- Covers the speaker in a toy robot's forehead, lets the sound out and keeps fingers off the cone.
- Datum: speaker axis on the head's seam plane; Y up, Z forward.
- Forehead surface on the centre line: Z 39 at Y -17, Z 33 at Y 0, Z 11 at Y 23, down to the seam at Y 25.
- Head: a 27 mm sound hole on the axis, and two 7.7 mm holes at X ±21.
- Speaker: 29 mm, front rim seated at Z 14, back at Z 9.
- Speaker clamp: a bar across the back at Z 9, with 2.9 mm screws at X ±21.
- No fastener may show or be reachable from outside.
- A baby will pick at the edges. 50,000 a year.

The forehead curves steeply, so the grille is a 1.6 mm plate that follows the head's surface and wraps over the crown almost to the seam. It is moulded in ABS, with the parting stepped along the plate's edge. That edge stands 1.6 mm proud of the head, just where a baby will pick, and a plain edge would meet the fingers with a sharp corner. It therefore has a 0.8 mm radius all round; at the crown, where the edge faces the seam, the mould's core side forms it.

Two long bosses pass through the head's holes to the speaker clamp. The same two screws therefore hold the grille and the speaker, from inside, where a child can't reach them. The bosses end at Z 9.4, 0.4 mm short of the clamp. The clamp bends across that gap and stays sprung against the speaker, which takes up tolerance and stops buzzing.

Sound leaves through 33 holes of 1.3 mm in oval rings, 44 mm² in all. They are too small for a finger. All are formed straight along Z by the mould's pins, so no slide is needed although the plate is curved.

The part in CadQuery (millimetres):

```python
"""Grille. The origin is on the seam plane, 167 mm below the speaker's axis."""

from math import cos, pi, radians, sin, tan
import cadquery as cq

DRAFT = 0.7
LEAST_DRAFT = 0.55
POST_R = 3.25
PILOT_R = 1.2
HEAD_X, HEAD_Y, HEAD_UP, HEAD_DOWN = 107, 97, 95, 76
FACE_H = 46
GRILLE = [(0, 197), (14, 196), (21, 188), (25, 177), (28, 166), (23, 157), (12, 151), (0, 150)]
GRILLE_T, GRILLE_RINGS = 1.6, [(0, 0, 1), (4.5, 2.7, 6), (9, 5.3, 12), (13, 7.8, 14)]
SPEAKER_Y = 167
SPEAKER_Z = 14
SPEAKER_H = 5
CLAMP_X = 21
CLAMP_DRAW = 0.4  # the grille's bosses end short of the clamp, which springs onto the speaker
SIDES = (-1, 1)


def both(points):
    """The points and their mirror images in X."""
    return [(s * x, y) for x, y in points for s in SIDES]


def lean(height, draft=DRAFT):
    return abs(height) * tan(radians(draft))


def upper(shape):
    """What lies above the seam."""
    return shape.intersect(cq.Workplane("XY").box(500, 500, 100, centered=(True, True, False)))


def roof(shape, at):
    """The height of a solid over a point."""
    line = cq.Edge.makeLine(cq.Vector(*at, 1), cq.Vector(*at, 100))
    return max(v.Z for v in line.intersect(shape.val()).Vertices())


def post(at, z0, z1, r=POST_R):
    """A screw boss whose face is at z0 and whose root is toward z1."""
    return cq.Solid.makeCone(r, r + lean(z1 - z0), z1 - z0, cq.Vector(*at, z0), cq.Vector(0, 0, 1))


def pilot(at, z0, z1, r=PILOT_R):
    """The hole in a boss, with a lead-in and draft."""
    h = z1 - z0
    return (
        cq.Workplane("XZ")
        .polyline([(0, -0.01), (r + 0.4, -0.01), (r, 0.5), (r - lean(h, LEAST_DRAFT), h), (0, h)])
        .close()
        .revolve(360, (0, 0, 0), (0, 1, 0))
        .translate((*at, z0))
    )


def outline(half, count=56):
    """Even points round a smooth symmetric outline, clockwise from the top."""
    points = half + [(-x, y) for x, y in half[-2:0:-1]]
    curve = cq.Edge.makeSpline([cq.Vector(*p) for p in points], periodic=True)
    return [curve.positionAt(k / count) for k in range(count)]


def squircle(angle, n):
    """A point on a rounded square: n = 2 is a circle."""
    c, s = cos(radians(angle)), sin(radians(angle))
    r = (abs(c) ** n + abs(s) ** n) ** (-1 / n)
    return r * c, r * s


def inset(points, by):
    ways = [(b - a).normalized() for a, b in zip(points[-1:] + points[:-1], points[1:] + points[:1])]
    return [p + cq.Vector(w.y, -w.x) * by for p, w in zip(points, ways)]


def loop(points, z=0):
    points = [p + cq.Vector(0, 0, z) for p in points]
    return cq.Wire.assembleEdges(
        [cq.Edge.makeSpline(points, periodic=True, parameters=list(range(len(points) + 1)))]
    )


def fence(points, by, z0, z1, draft=0):
    """The outline, set in by so much at z0, extruded to z1 with draft."""
    points = points[3:] + points[:3]
    return cq.Solid.makeLoft(
        [loop(inset(points, by), z0), loop(inset(points, by + lean(z1 - z0, draft)), z1)], True
    )


def head_section(u, wall):
    """Lowest and highest Y, and the share of the full height, at the share u of the head's half width."""
    full = lambda n: (1 - abs(u) ** n) ** (1 / n)
    return HEAD_Y - (HEAD_DOWN - wall) * full(2.7), HEAD_Y + (HEAD_UP - wall) * full(2.3), full(2.25)


def dome(height, wall):
    """Half of the head, lofted from ear to ear."""
    rings = []
    for k in range(-10, 11):
        u = squircle(8.3 * k, 2.4)[1]
        low, high, share = head_section(u, wall)
        spots = [squircle(a, 2.25) for a in range(-90, 270, 12)]
        rings.append(
            loop(
                [
                    cq.Vector(
                        u * (HEAD_X - wall),
                        HEAD_Y + c * (high - low) / 2 + c * c * ((high + low) / 2 - HEAD_Y),
                        s * share * (height - wall),
                    )
                    for c, s in spots
                ]
            )
        )
    return upper(cq.Workplane(obj=cq.Solid.makeLoft(rings)))


inside, posts, foot = dome(FACE_H, -0.05), both([(CLAMP_X, SPEAKER_Y)]), SPEAKER_Z - SPEAKER_H + CLAMP_DRAW
holes = [
    (a * cos(2 * pi * k / n), SPEAKER_Y + b * sin(2 * pi * k / n))
    for a, b, n in GRILLE_RINGS
    for k in range(n)
]

room = inside
for at in posts:
    room = room.cut(post(at, foot, 55))

p = (
    dome(FACE_H, -GRILLE_T)
    .intersect(fence(outline(GRILLE, 40), 0, 1, 55, DRAFT))
    .edges()
    .fillet(0.8)  # the plate's edge stands proud of the head, where a baby picks
    .cut(room)
    .cut(cq.Workplane("XY", origin=(0, 0, 15)).pushPoints(holes).circle(0.65).extrude(40))
)
for at in posts:
    p = p.cut(pilot(at, foot, roof(inside, at) - 0.3))

result = p
```
